- Datum: wrist axis and the hand's base; z to the fingers, +x to the back of the hand.
- Job: closes the back of a prosthetic hand over its electronics and carries a push switch.
- Hand outline to continue: x = 25, y = ±25 at the base; x = 16.6, y = -38 to 40 at z = 55; x = 17.6, y = -41.5 to 42 at z = 104, less the steps for four knuckles.
- Front half: its edge follows straight lines through x = 9.7 at z = 15, 3.8 at z = 37, 6.6 at z = 85 and 7.6 at z = 105, with the first two corners rounded to 30 and 20 mm. Near the knuckles it has three openings, 2.7 wide and 3.2 high, with a ledge above each, its inner face at x = 4.4. The openings' centres are at (y, z) = (-19.5, 79.7), (-0.8, 79.7), (18.2, 72.7).
- Metal frame: two ears with outer faces at y = ±15, threaded M2 along y at x = 13.6, z = 11.
- Main board: outer face at x = 8.7, z = 17 to 49.
- Switch: 18 mm disc at z = 63, with a flat tail to the inside.
- Knocked on benches; opened for service. 80 a year.

This is a shaped shell that must come off often, at a number that pays for no mould. Laser-sintered PA12, tumbled smooth, gives the curved skin and the small hooks in one piece.

The wall is 1.8 mm, and the edge keeps 0.15 mm from the front half. Three 2.4 mm pins near the knuckles end in barbs. Each pin springs down in its opening, and its barb rises behind the ledge. That holds the upper end without screws showing on the back of the hand.

At the wrist end, two M2 screws go in from the sides. Solid 6.4 mm bosses fill the space between skin and ears, so tightening doesn't pull the wall in. The screw heads sit in 4.1 mm counterbores.

The switch lies in an 18.4 mm recess. The wall is built up inside to leave 1.3 mm under it, so it doesn't give when pressed. A slot in the recess's floor lets the tail through.

The model, in build123d:

```python
"""Back cover."""

import math
from bisect import bisect
from functools import cache
from itertools import accumulate
from build123d import *

PALM = [(0, -25, 25, -25, 25, 2, 0), (10, -25.5, 23.3, -27.5, 29, 2.2, 0), (22, -25, 20.5, -31.5, 34, 2.6, 2),
        (36, -22, 18.3, -35, 38, 3.2, 5), (55, -17, 16.6, -38, 40, 4.2, 9), (72, -15.8, 16.6, -39.5, 40.5, 6, 11),
        (86, -16, 17, -40, 40.5, 7, 10), (104, -16.4, 17.6, -41.5, 42, 7, 10)]
BACK_SEAM = [(9, -1), (9.7, 15, 30), (3.8, 37, 20), (6.6, 85), (7.6, 105)]  # x, height, radius
BACK_WALL = 1.8
REAR_W = 30
COVER_SCREW, COVER_SCREW_SEAT = (13.6, 11), 18.5  # x, height; y of the head's seat
COVER_PIN_D, COVER_PINS = 2.4, [(-19.5, 80), (-0.8, 80), (18.2, 73)]  # y, height
BARB = [(2.5, 0), (2.5, 0.9), (3.9, 1.8), (4.1, 1.8), (4.6, 0.9), (4.6, 0)]  # x, height over its pin's axis
BUTTON_Z, BUTTON_D, BUTTON_SEAT = 63, 18, 15.6
FINGERS = {"index": (-3.8, -31.7, 103, 6, 6.5), "middle": (-3, -11, 109, 1.5, 1.5),  # knuckle x, y, height, fan angle, toe-in
           "ring": (-3, 10, 102, -2.5, 0), "little": (-6.5, 31, 96, -8, 0)}
KNUCKLES = [Pos(x, y, z) * Rot(fan, 0, -toe) for x, y, z, fan, toe in FINGERS.values()]
CUT, KEEP = Mode.SUBTRACT, Mode.INTERSECT


def outline(corners, plane=Plane.XZ):
    """A sketch through corners (a, b) or (a, b, radius)."""
    with BuildSketch() as sketch:
        with BuildLine():
            Polyline([c[:2] for c in corners], close=True)
        make_face()
        for corner in corners:
            if len(corner) > 2:
                fillet(sketch.vertices().sort_by_distance((*corner[:2], 0))[0], corner[2])
    face = sketch.face()
    return plane * (face if face.normal_at().Z > 0 else -face)


def across(corners, y0, y1):
    """A side outline (x, z), drawn out from y0 to y1."""
    return Solid.extrude(outline(corners, Plane.XZ.offset(-y0)), (0, y1 - y0, 0))


def block(x0, x1, y0, y1, z0, z1):
    return Solid.make_box(abs(x1 - x0), abs(y1 - y0), abs(z1 - z0), Plane((min(x0, x1), min(y0, y1), min(z0, z1))))


def rod(d, start, end):
    way = Vector(end) - Vector(start)
    return Solid.make_cylinder(d / 2, way.length, Plane(start, z_dir=way))


def rod_x(d, at, x0, x1):
    return rod(d, (x0, *at), (x1, *at))


def rod_y(d, at, y0=-30, y1=30):
    return rod(d, (at[0], y0, at[1]), (at[0], y1, at[1]))


def polar(r, angle):
    return r * math.cos(math.radians(angle)), r * math.sin(math.radians(angle))


def eased(rows, knots, s):
    """The row at s on curves that pass through the rows at their knots and never overshoot them."""
    rates = [[(v - u) / (t1 - t0) for u, v in zip(a, b)] for a, b, t0, t1 in zip(rows, rows[1:], knots, knots[1:])]
    inner = [[2 * p * q / (p + q) if p * q > 0 else 0 for p, q in zip(a, b)] for a, b in zip(rates, rates[1:])]
    slopes = [rates[0], *inner, rates[-1]]
    k = min(max(bisect(knots, s) - 1, 0), len(rows) - 2)
    h = knots[k + 1] - knots[k]
    t = (s - knots[k]) / h
    return [(1 - t) ** 2 * ((1 + 2 * t) * a + t * h * p) + t * t * ((3 - 2 * t) * b + (t - 1) * h * q)
            for a, b, p, q in zip(rows[k], rows[k + 1], slopes[k], slopes[k + 1])]


def even(rows, count):
    """So many rows at even steps along the surface."""
    steps = [math.hypot(b[0] - a[0], max(abs(v - u) for u, v in zip(a[1:5], b[1:5]))) for a, b in zip(rows, rows[1:])]
    knots = [0, *accumulate(steps)]
    return [eased(rows, knots, knots[-1] * k / (count - 1)) for k in range(count)]


def loop(points):
    return Wire([Edge.make_spline([Vector(p) for p in points], periodic=True, parameters=list(range(len(points) + 1)))])


def section(row, inset=0.0, count=32):
    z, x0, x1, y0, y1, fullness, cupping = (*row, 0)[:7]
    fine = []
    for degree in range(361):
        u, v = polar(1, degree)
        size = (abs(u) ** fullness + abs(v) ** fullness) ** (1 / fullness)
        x, y = u / size * ((x1 - x0) / 2 - inset), v / size * ((y1 - y0) / 2 - inset)
        fine.append(((x0 + x1) / 2 + x - cupping * max(2 * y / (y1 - y0), 0) ** 2, (y0 + y1) / 2 + y, z))
    run = [0, *accumulate(map(math.dist, fine, fine[1:]))]
    points = []
    for k in range(count):
        s = run[-1] * ((k + 3) % count) / count
        i = bisect(run, s) - 1
        points.append([a + (b - a) * (s - run[i]) / (run[i + 1] - run[i]) for a, b in zip(fine[i], fine[i + 1])])
    return loop(points)


def body(rows, inset=0.0):
    """A smooth solid along z through the rows, so far inside them."""
    return Solid.make_loft([section(row, inset) for row in even(rows, 18)])


@cache
def palm_body(inset=0.0):
    return body(PALM, inset)


def behind_seam(gap=0.0):
    return across([*((x + gap, *rest) for x, *rest in BACK_SEAM), (40, 105), (40, -1)], -60, 60)


def knuckle_steps():
    """What the four knuckles take from the top of the palm."""
    step = [(-30, -11.8), (-7, -10.9, 3), (1, -16.4), (9.5, -17.7), (30, -17.7), (30, 30), (-30, 30)]
    sides = [(-20, 10.6), (-13, 13), (-10.6, 13), (-10.6, 20)]
    return [place * across(step, *side) for place, side in zip(KNUCKLES, sides)]


room = palm_body(BACK_WALL) - rod_x(BUTTON_D + 3, (0, BUTTON_Z), BUTTON_SEAT - 1.3, 30)
room -= [rod_y(6.4, COVER_SCREW, side * (REAR_W / 2 + 0.05), side * 40) for side in (-1, 1)]
room -= [rod_x(3, at, 0, 30) for at in COVER_PINS]
with BuildPart() as cover:
    add(palm_body())
    add(behind_seam(0.15), mode=KEEP)
    add(block(0, 40, -40, 40, -1, 0.2), mode=CUT)
    add(knuckle_steps(), mode=CUT)
    add(room, mode=CUT)
    add([rod_x(COVER_PIN_D, at, BARB[0][0], 9) for at in COVER_PINS])
    add([Pos(0, *at) * across(BARB, -0.7, 0.7) for at in COVER_PINS])
    add(rod_y(2.3, COVER_SCREW), mode=CUT)
    add([rod_y(4.1, COVER_SCREW, side * COVER_SCREW_SEAT, side * 40) for side in (-1, 1)], mode=CUT)
    add(rod_x(BUTTON_D + 0.4, (0, BUTTON_Z), BUTTON_SEAT, 30), mode=CUT)
    add(block(10, 20, -2.5, 2.5, BUTTON_Z - 8, BUTTON_Z - 3), mode=CUT)

result = cover.part
```
